- The joint piece at a robot thumb's root: it swings about an upright axis and carries the thumb's base joint. 200 a year.
- Datum: swing axis, z from the wrist face; mm. The base joint's axis runs along x at y −18, z 40.2.
- Swing shaft: hexagon 5.5 across flats. A worm wheel on it ends at z 23.5; a ring magnet, bore 8, outside 10, lies at z 23 to 24. The upper bearing's flange starts at z 52.
- Thumb link: 14.6 wide at the base joint. It turns 90° there, needs 10.5 of room from the axis toward the swing shaft, where its end is 13.4 wide with square edges, and widens to 19.2 beyond 8 from it.
- Base joint shaft: hexagon 5.5, corners along y, held from turning. Its end caps have 2 mm pegs at y −11.6, z 40.2.
- Loads: 3.2 N m about each axis; 30 N sideways, 86 from the base joint.

Two axes at right angles, 18 mm apart, each pass 3.2 N m through a hexagon. I mill the fork from 7075-T6 in one piece and broach the hexagons.

The hub on the swing axis is 10 mm in diameter and ends at z 51.85, 0.15 mm under the bearing's flange. Its foot narrows to 7.9 mm, passes through the magnet and stands on the wheel. The upper 12 mm of the bore is relieved, so the broach cuts only 16 mm. A set screw at z 37 bears on the shaft.

From the hub a bar leads to two ears, 14.8 mm apart inside, which leaves 0.1 mm a side. The bar's face is 11 mm from the base axis. The corners between bar and ears have a radius of 1.6 mm, which clears the edges of the link's end by 0.18 mm when it has turned all the way. A radius of 2.4 mm would catch them by 0.15 mm. The ears have a radius of 6 mm, so the link's wide part clears them. They are 2.2 mm thick: the sideways push of 30 N × 86 mm = 2.6 N m becomes a push and a pull of about 150 N on ears 17 mm apart.

The part in build123d (millimetres):

```python
"""Thumb fork."""

import math
from collections import namedtuple
from build123d import *

Hole = namedtuple("Hole", "kind at way d depth pitch corner", defaults=(0, None))  # pitch: of a fine thread; corner: of a hexagon
RIGHT, LEFT, PALMAR, DORSAL, UP, DOWN = (1, 0, 0), (-1, 0, 0), (0, 1, 0), (0, -1, 0), (0, 0, 1), (0, 0, -1)
PITCH = {1.6: 0.35, 2: 0.4, 2.5: 0.45, 3: 0.5}  # ISO 261, coarse
FAR = 60  # a cut that goes right through
PLAY = 0.1  # beside a moving piece
LEAD_IN = 0.3  # chamfer at the mouth of each seat
BEND_Y = -18
BEND_Z = 40.2
WHEEL_WIDTH = 6
MAGNET_HUB = 7.9
HEX = 5.5
THUMB_BUSH = (8, 10, 3)
FLANGE_T = 0.6
SMALL_R = 1.6  # inside corners between bar and ears: they clear the edges of the link's end
SWING_WHEEL_Z, SWING_HUB_D, SWING_TOP, SWING_PLAY = 20.5, 10, 52, 0.15
SLOT_HALF = 4.3
CHEEK_HALF = SLOT_HALF + THUMB_BUSH[2] - FLANGE_T
FORK_IN, FORK_R, FORK_BAR, FORK_RELIEF, SET_SCREW_Z = CHEEK_HALF + FLANGE_T + PLAY, 6, (-7, -2.5), 12, 37
LINK_HALF = 9.6
PEG_D = 2
PEG_Z = -6.4


def spot(axis, along, a, b):
    return Vector({"X": (along, a, b), "Y": (a, along, b), "Z": (a, b, along)}[axis])


def outline(axis, along, corners):
    """A closed sketch across an axis, from corners (a, b) or (a, b, radius)."""
    points, ends, edges = [spot(axis, along, *c[:2]) for c in corners], [], []
    for k, (corner, p) in enumerate(zip(corners, points)):
        back, on = (points[k - 1] - p).normalized(), (points[(k + 1) % len(points)] - p).normalized()
        r, half = corner[2] if len(corner) > 2 else 0, math.radians(back.get_angle(on)) / 2
        reach = r / math.tan(half)
        ends.append((p + back * reach, p + (back + on).normalized() * (r / math.sin(half) - r) if r else None, p + on * reach))
    for k, (start, middle, end) in enumerate(ends):
        if (start - ends[k - 1][2]).length > 1e-6:
            edges.append(Edge.make_line(ends[k - 1][2], start))
        if middle is not None:
            edges.append(Edge.make_three_point_arc(start, middle, end))
    return Face(Wire(edges))


def oblong(a0, a1, b0, b1, r=0):
    return [(a0, b0, r), (a1, b0, r), (a1, b1, r), (a0, b1, r)]


def mirrored(half):
    return [*half, *((-c[0], *c[1:]) for c in reversed(half))]


def hexagon(across, r=0, a=0, b=0):
    corner = across / math.sqrt(3)
    return [(a + corner * math.cos(k * math.pi / 3), b + corner * math.sin(k * math.pi / 3), r) for k in range(6)]


def prism(axis, start, end, corners):
    return Solid.extrude(outline(axis, start, corners), spot(axis, end - start, 0, 0))


def rod(axis, start, end, d, a=0, b=0):
    return Solid.make_cylinder(d / 2, abs(end - start), Plane(spot(axis, start, a, b), z_dir=spot(axis, end - start, 0, 0)))


def pad(axis, start, end, corners, mode=Mode.ADD):
    extrude(outline(axis, start, corners), abs(end - start), dir=spot(axis, math.copysign(1, end - start), 0, 0), mode=mode)


def pocket(axis, start, end, corners):
    pad(axis, start, end, corners, Mode.SUBTRACT)


def trim(axis, corners):
    pad(axis, -3 * FAR, 3 * FAR, corners, Mode.INTERSECT)


def hole_profile(hole):
    """(radius, depth) down a hole. Tapped and reamed holes have their pilot and its point below them."""
    r, point = hole.d / 2, math.tan(math.radians(31))
    if hole.kind == "sink":
        return [(r, -hole.depth), (r, 0), (r - (deep := 2 * LEAD_IN if hole.depth < 0.1 else r - 0.5), deep), (0, deep)]
    if hole.kind == "tap":
        pitch = hole.pitch or PITCH[hole.d]
        core, deep = r - pitch / 2, hole.depth + 2 * pitch
        return [(r, 0), (r, hole.depth), (core, hole.depth), (core, deep), (0, deep + core * point)]
    if hole.kind == "dowel":
        return [(r, 0), (r, hole.depth), (r - 0.1, hole.depth), (r - 0.1, hole.depth + 0.6), (0, hole.depth + 0.6 + (r - 0.1) * point)]
    return [(r, 0), (r, hole.depth), (0, hole.depth + (r * point if hole.kind == "drill" else 0))]


def drill(holes):
    """Kinds: drill, flat (flat-bottomed), sink (90 degrees), tap, nut (tapped through), ream (through), dowel (reamed, blind), seat (reamed in a deeper hole), bore, hex (broached)."""
    for hole in holes:
        profile = hole_profile(hole)
        cutter = prism("Z", 0, hole.depth, hexagon(hole.d)) if hole.kind == "hex" else Solid.revolve(outline("Y", 0, [(0, profile[0][1]), *profile]), 360, Axis.Z)
        add(Plane(hole.at, x_dir=hole.corner, z_dir=hole.way) * cutter, mode=Mode.SUBTRACT)


FORK_FOOT, FORK_TOP, SWING_WINDOW = SWING_WHEEL_Z + WHEEL_WIDTH / 2, SWING_TOP - SWING_PLAY, SWING_WHEEL_Z + SLOT_HALF


def ear_holes(y, z, corner):
    """The base joint shaft's hexagon through both ears, two of its corners along the given direction, and the holes for its end caps' pegs."""
    peg = Vector(0, y, z) + PEG_Z * Vector(corner)
    return [Hole("hex", (LINK_HALF, y, z), LEFT, HEX, 2 * LINK_HALF, corner=corner), Hole("drill", (LINK_HALF, peg.Y, peg.Z), LEFT, PEG_D, 2 * LINK_HALF)]


FORK_HOLES = ear_holes(BEND_Y, BEND_Z, DORSAL) + [Hole("flat", (0, 0, FORK_TOP), DOWN, 6.5, FORK_RELIEF), Hole("hex", (0, 0, FORK_FOOT), UP, HEX, FORK_TOP - FORK_RELIEF - FORK_FOOT, corner=RIGHT),
                                                  Hole("nut", (0, FORK_BAR[0], SET_SCREW_Z), PALMAR, 2.5, -FORK_BAR[0] - HEX / 2 + 0.1)]
holes = FORK_HOLES

low, high = BEND_Z - FORK_R, BEND_Z + FORK_R
with BuildPart() as fork:
    pad("X", -LINK_HALF, LINK_HALF, [(0, low), (0, high), (BEND_Y - FORK_R, high, FORK_R), (BEND_Y - FORK_R, low, FORK_R)])
    trim("Z", mirrored([(SWING_HUB_D / 2 - 1, 0), (LINK_HALF, FORK_BAR[1] - 2), (LINK_HALF, -FAR)]))
    pocket("Z", 0, FAR, oblong(-FORK_IN, FORK_IN, -FAR, FORK_BAR[0], SMALL_R))
    add([rod("Z", SWING_WINDOW, FORK_TOP, SWING_HUB_D), rod("Z", FORK_FOOT, SWING_WINDOW, MAGNET_HUB)])  # its foot reaches through the magnet to the wheel
    drill(holes)

result = fork.part
```
